When our brake closes, its lined disc is squeezed against a fixed face. Please design that face.

It rests on three shims, 6 mm across, on a 49 mm circle at 0, 120 and 240 degrees; call their top z = 0. M3 screws with 5.5 mm heads hold it down there. The lining touches it from 36 to 42 mm diameter with 56 N and leaves 0.33 N m in it. The released gap is only 0.2 mm, so it must stay flat to a small part of that.

A rotating foot 35 mm across passes through its middle, and a 42 mm body turning with the foot begins at z 3.2. Outside, board supports leave 59 mm clear. It has to come off for brake service. The inside is dry but collects lining dust. Annual need: 500.

Stiffness over the three supports matters most here, since any bow eats into a 0.2 mm gap. I use a flat ring of S235, 2.6 mm thick, which leaves 0.6 mm to the rotating body behind it.

The bore is 36 mm: it matches the lining's inner edge and clears the foot by 0.5 mm. The outside is 57 mm, so the 6 mm shims and the screw heads sit fully on metal, with 1 mm to spare outside the shims. The ring is then 10.5 mm wide.

Between two screws the span is 42 mm. As a simple beam carrying a third of the 56 N, it bends 5 × 18.7 × 42.4³ / (384 × 210,000 × 15.4) = 0.006 mm, which the gap won't notice.

Three 3.4 mm holes take the screws. The blank is laser cut, then ground on both faces for flatness and an even friction surface, and phosphated.

The model, in build123d:

```python
"""Brake plate."""

from build123d import *

CLEAR = {2: 2.4, 2.5: 2.9, 3: 3.4}
BRAKE_PCD = 49
PLATE_ANGLES = [0, 120, 240]
PLATE_T = 2.6
PLATE_D = 57
LINING_BORE = 36


def circle_of(pcd, angles, z=0.0, front=False):
    """Places on a bolt circle, on a face that looks to the rear or to the front."""
    return [Rot(0, 0, a) * Pos(pcd / 2, 0, z) * Rot(180 * front, 0, 0) for a in angles]


with BuildPart() as plate:
    with BuildSketch():
        Circle(PLATE_D / 2)
        Circle(LINING_BORE / 2, mode=Mode.SUBTRACT)
    extrude(amount=PLATE_T)
    with Locations(*circle_of(BRAKE_PCD, PLATE_ANGLES)):
        Hole(CLEAR[3] / 2)

result = plate.part
```
